Design the metal centre of a driven wheel for a 20 t vehicle. A wheel maker casts a polyurethane tread on it, 25 mm thick, 300 mm across and 130 mm wide.

Datum: the face of the driving flange.
- The flange is 148 mm across, with an 80 mm spigot 12 mm long and eight M14 threads on a 120 mm circle.
- The tread's middle must lie 50 mm behind the datum, over the bearings.
- The bearing housing stands in that space: 156 mm across, with a flange of 216 mm from 106 to 122 mm behind the datum. Screw heads in front of that flange reach 208 mm across.
- A flat wall stands 120 mm behind the datum, outside the housing.
- Wheel load 30 kN, 50 kN in a shock; torque up to 1,150 N m.
- 160 a year.

The tread must sit over the bearings while the wheel bolts on in front of them, so the core is a deep dish: a 15 mm web at the outer face and a rim that reaches back over the housing.

Turning this from solid would waste most of the bar. A sand casting in ductile iron gives the hollow directly, and 160 a year pay for a pattern. The rim tapers from 25 mm near the web to 12 mm at its open edge. This is ample draft, and still leaves about 4 mm round the 216 mm flange, so the rim's inside can stay as cast.

The 250 mm outside, both ends, the web's seat on the flange and the 80 mm bore are turned. Eight 15.5 mm holes take the screws: 1,150 N m/60 mm/8 is 2.4 kN each, which clamping friction carries.

The bore has a 1 mm chamfer at both ends. The spigot enters from the dish, and the radius at its root would hold a sharp edge there off the flange. The chamfer at the web's seat clears a root radius of up to 1 mm.

The part in CadQuery (millimetres):

```python
"""Drive core. A dished wheel centre that reaches over the bearing housing; its outer face is at z = 0, and its seat on the driving flange at z = -15."""

import cadquery as cq

WHEEL_W = 130
CORE_D = 250
WHEEL_WEB, WHEEL_PCD, WHEEL_BOLTS = 15, 120, 8
FLANGE_PILOT = 80
HUB_FLANGE = (216, 16)
CLEAR = {3: 3.4, 4: 4.5, 5: 5.5, 6: 6.6, 8: 9, 10: 11, 12: 13.5, 14: 15.5, 16: 17.5, 20: 22, 24: 26}  # ISO 273 medium

DRIVE_DISH = [
    (HUB_FLANGE[0] / 2 + 5, -WHEEL_W),
    (HUB_FLANGE[0] / 2 - 8, -WHEEL_WEB - 12),
    (HUB_FLANGE[0] / 2 - 20, -WHEEL_WEB),
]  # stays as cast

core = (
    cq.Workplane("XZ")
    .polyline([
        (FLANGE_PILOT / 2, 0),
        (CORE_D / 2, 0),
        (CORE_D / 2, -WHEEL_W),
        *DRIVE_DISH,
        (FLANGE_PILOT / 2, -WHEEL_WEB),
    ])
    .close()
    .revolve(360, (0, 0, 0), (0, 1, 0))
    .edges(cq.selectors.RadiusNthSelector(2)).fillet(10)  # the corner in the dish
    .edges(cq.selectors.RadiusNthSelector(0)).chamfer(1)  # the inner chamfer clears the radius at the spigot's root
    .edges(cq.selectors.RadiusNthSelector(-1)).chamfer(2)
    .copyWorkplane(cq.Workplane("XY"))
    .polarArray(WHEEL_PCD / 2, 0, 360, WHEEL_BOLTS)
    .hole(CLEAR[14])
)

result = core
```
